An arm on a bolt cutter's handle needs a permanent pivot. The arm is a channel, 16 mm over its two cheeks and 10.3 mm between them, and it straddles a 10 mm thick steel head. All three walls have a 6.1 mm hole on one axis. Measure along that axis from the outer face of one cheek.

The arm swings only a few degrees, and only when the user resets the tool, but it must stay free to do so. The rated cut loads the pivot sideways with 3.7 kN, from the head to both cheeks, and a cut at the tips of the jaws with up to 6.8 kN. Users should have no reason to undo it. Both ends can be reached at assembly, before painting. 60,000 a year.

Nobody has to take this joint apart, so a rivet does it with one piece and no thread. It is cold headed from C10C and left soft, because its second head is formed cold in the arm. It is painted afterwards with the handle.

The shank is 6 mm, which leaves 0.1 mm in the holes for the arm to turn. The load crosses two shear planes: at its highest, 6,800 / (2 × 28.3 mm²) = 120 MPa, against roughly 200 MPa at which soft C10C shears.

Between the heads it measures 16 mm, the width over the cheeks. The second head must be set without squeezing the channel onto the 10 mm head inside, or the arm would no longer swing. Both heads are domes, 9 mm across and 3 mm high, and overlap the holes by about 1.4 mm all round.

The part in OpenSCAD (millimetres):

```openscad
// Rivet.

$fn = 96;

FORK_T = 16;
RIVET_D = 6;
RIVET_HEAD_D = 9;
RIVET_HEAD_H = 3;

// half section of one head and its length of shank, axis on x = 0
module rivet_blank(length) {
    // domed head: an arc centred on the axis, through the crown and the rim
    dome_r = (pow(RIVET_HEAD_D / 2, 2) + pow(RIVET_HEAD_H, 2)) / (2 * RIVET_HEAD_H);
    dome_angle = asin(RIVET_HEAD_D / 2 / dome_r);
    steps = 32;
    dome = [
        for (i = [0 : steps - 1])
            let (a = dome_angle * i / steps)
                [dome_r * sin(a), RIVET_HEAD_H - dome_r * (1 - cos(a))]
    ];
    polygon(concat(dome, [
        [RIVET_HEAD_D / 2, 0],
        [RIVET_D / 2, 0],
        [RIVET_D / 2, -length],
        [0, -length]
    ]));
}

rotate_extrude()
    union() {
        rivet_blank(FORK_T / 2);
        translate([0, -FORK_T])
            mirror([0, 1])
                rivet_blank(FORK_T / 2);
    }
```
